The floor frame of a small off-road test vehicle has two identical cross members, one behind the seat and one under its front. Design that member. Positions are from its middle, x across the vehicle.

- Rails 30 mm square butt against its sides at x = ±140 and ±453, and on the rear member also at ±190, flush above and below.
- Uprights 30 mm wide and up to 40 mm deep stand on it at x = ±235 and carry its load.
- The side panels' frames close against its ends at x = ±468.
- The floor sheet is held from below by 4.8 mm rivets at x = ±60, ±200, ±330 and ±440.
- Cable clamps sit on top, with 4.8 mm rivets at x = ±261 and ±342.
- In a hard bump the rails at ±140 each press down with 1.3 kN.
- Outdoor use, wet gravel. Four are needed a year.

The rails set the height at 30 mm and the panel frames set the length at 936 mm. Box tube suits both: it gives flat faces to weld rails and uprights to, and needs only two square saw cuts. A width of 40 mm gives the deepest upright a full seat.

Between the uprights the bending moment is 1,300 N x 95 mm = 124 N m. A 40 x 30 x 1.5 mm section, less one rivet hole, has a modulus of about 1,700 mm³, so it sees some 73 MPa. S355 leaves ample room for the welds.

The 4.9 mm rivet holes go through one wall only: eight below for the floor and four above for the cable clamps. The tube is coated together with the frame after welding.

CAD program (CadQuery, mm):

```python
"""Cross tube. It is drawn along Z from its left end, so that the brief's x is Z - 468; X points forward and Y up."""

import cadquery as cq

SIDES = (1, -1)
RIVET_HOLE = 4.9
TUBE, BEAM, TUBE_WALL, TUBE_R = 30, 40, 1.5, 3
SILL_X = 468
POST_X = 235
LOOM_X = POST_X + 90  # where the outermost cable crosses the tube
LOOM_RIVETS = (17, -64)
FLOOR_RIVETS = (60, 200, 330, 440)

length = 2 * SILL_X
floor_holes = [(0, SILL_X + s * x) for x in FLOOR_RIVETS for s in SIDES]
loom_holes = [(0, SILL_X + s * (LOOM_X + x)) for s in SIDES for x in LOOM_RIVETS]

bore = (
    cq.Workplane("XY")
    .rect(BEAM - 2 * TUBE_WALL, TUBE - 2 * TUBE_WALL)
    .extrude(length)
    .edges("|Z")
    .fillet(TUBE_R - TUBE_WALL)
)
tube = (
    cq.Workplane("XY")
    .rect(BEAM, TUBE)
    .extrude(length)
    .edges("|Z")
    .fillet(TUBE_R)
    .cut(bore)
)

# each rivet hole goes through one wall only: the floor's below, the loom's above
floor_drills = cq.Workplane("XZ").pushPoints(floor_holes).circle(RIVET_HOLE / 2).extrude(TUBE)
loom_drills = cq.Workplane("XZ").pushPoints(loom_holes).circle(RIVET_HOLE / 2).extrude(-TUBE)

result = tube.cut(floor_drills).cut(loom_drills)
```
